Two toothed belts in a robot's forearm meet on one idler shaft, and this part carries its double-row bearing, 12 x 28 x 12. It must slide ±2 mm along the forearm to tension a belt, then lock. The datum is the seat on the forearm's floor: an opening there is 39 long and 35 wide, with M5 threads 24 mm to each side across the slide. Along the slide, the nearest post on that floor stands 22 from the opening's middle. The bearing lies from 10 below the seat to 2 above, and goes in from below. Under it a wheel has a recess 40 across that ends 15 below the seat. Above it a pulley flange, 23 across, comes down to 3 above the seat. At peak the belts pull 311 N one way, 16 mm above the bearing's middle, and 100 N the other way, 11 below it. 25 a year.

The bearing needs a round seat, so I turn the housing from 6061-T6 bar and mill only the flats and slots.

A sleeve of 34 mm drops through the opening, and a flange 60 across and 3.5 thick rests on the seat. The flange is cut to 36 wide, which leaves 2 mm to the post at the end of the slide; only its two ends hold screws. The slots are 9.5 x 5.5 mm and give the ±2.

The bearing goes in from below against a lip and is kept by a 28 x 1.2 circlip. The lip's bore is 25, so it holds the outer ring and still clears the 23 mm pulley flange that dips into it. The groove, 29.4 across, leaves 2.3 mm of wall, and 2.1 mm of metal below it backs the circlip. The sleeve then ends 13.4 below the seat, 1.6 clear of the wheel.

The net pull is 211 N, and the two belts tip the housing with about 5 N m. Two M5 screws that clamp with some 6 kN each hold both many times over.

The model, in FreeCAD:

```python
"""Idler housing. It slides along x in its slots to tension a belt. The forearm's seat is at z = 14, and the bearing goes in from below. The bearing lies between its lip and a circlip."""

import FreeCAD as App
import Part
from FreeCAD import Vector

BOTH = (-1, 1)
CLEAR = {3: 3.4, 4: 4.5, 5: 5.5, 6: 6.6, 8: 9, 10: 11}
LEAD_IN = 0.5

UNDER_PAD = 4
IDLER_D = 34
IDLER_FLANGE = (60, 3.5)
IDLER_SEAT_Z = 14
IDLER_SCREW_Y = 24
IDLER_TAKE_UP = 2
IDLER_BEARING = (12, 28, 12)
CIRCLIP_GROOVE = (29.4, 1.3)
CIRCLIP_LAND = 2.1
IDLER_TOP = IDLER_SEAT_Z + IDLER_FLANGE[1]


def block(x, y, z):
    """A box between two limits on each axis."""
    return Part.makeBox(abs(x[1] - x[0]), abs(y[1] - y[0]), abs(z[1] - z[0]), Vector(min(x), min(y), min(z)))


def rod(d, z0, z1):
    return Part.makeCylinder(d / 2, z1 - z0, Vector(0, 0, z0))


def turned(profile):
    """A solid of revolution about z, from (radius, z) corners."""
    points = [Vector(r, 0, z) for r, z in profile]
    section = Part.Face(Part.makePolygon(points + points[:1]))
    return section.revolve(Vector(0, 0, 0), Vector(0, 0, 1), 360)


def slot(x, y, length, width, z0, z1):
    r = width / 2
    c = length / 2 - r
    outline = Part.Wire([
        Part.LineSegment(Vector(x - c, y - r, z0), Vector(x + c, y - r, z0)).toShape(),
        Part.Arc(Vector(x + c, y - r, z0), Vector(x + c + r, y, z0), Vector(x + c, y + r, z0)).toShape(),
        Part.LineSegment(Vector(x + c, y + r, z0), Vector(x - c, y + r, z0)).toShape(),
        Part.Arc(Vector(x - c, y + r, z0), Vector(x - c - r, y, z0), Vector(x - c, y - r, z0)).toShape(),
    ])
    return Part.Face(outline).extrude(Vector(0, 0, z1 - z0))


BEARING_TOP = UNDER_PAD + IDLER_BEARING[2]
BEARING_R, HOUSING_LIP_R = IDLER_BEARING[1] / 2 - 0.005, 12.5  # K7 seat; a sleeve backs the inner ring through the lip while the wheel is pressed in
CIRCLIP_Z = (UNDER_PAD - CIRCLIP_GROOVE[1], UNDER_PAD)
HOUSING_FOOT = CIRCLIP_Z[0] - CIRCLIP_LAND
HOUSING_PROFILE = [(BEARING_R + 0.3, HOUSING_FOOT), (IDLER_D / 2 - LEAD_IN, HOUSING_FOOT), (IDLER_D / 2, HOUSING_FOOT + LEAD_IN), (IDLER_D / 2, IDLER_SEAT_Z), (IDLER_FLANGE[0] / 2, IDLER_SEAT_Z),
                   (IDLER_FLANGE[0] / 2, IDLER_TOP), (HOUSING_LIP_R, IDLER_TOP), (HOUSING_LIP_R, BEARING_TOP), (BEARING_R, BEARING_TOP), (BEARING_R, HOUSING_FOOT + 0.3)]
HOUSING_FLAT = IDLER_D / 2 + 1

piece = turned(HOUSING_PROFILE)
piece = piece.cut(rod(CIRCLIP_GROOVE[0], *CIRCLIP_Z))
for s in BOTH:
    piece = piece.cut(block((s * HOUSING_FLAT, s * IDLER_FLANGE[0]), (-IDLER_FLANGE[0] / 2, IDLER_FLANGE[0] / 2), (IDLER_SEAT_Z, IDLER_TOP)))
    piece = piece.cut(slot(0, s * IDLER_SCREW_Y, CLEAR[5] + 2 * IDLER_TAKE_UP, CLEAR[5], IDLER_SEAT_Z, IDLER_TOP))

result = piece.removeSplitter()
Part.show(result)
```
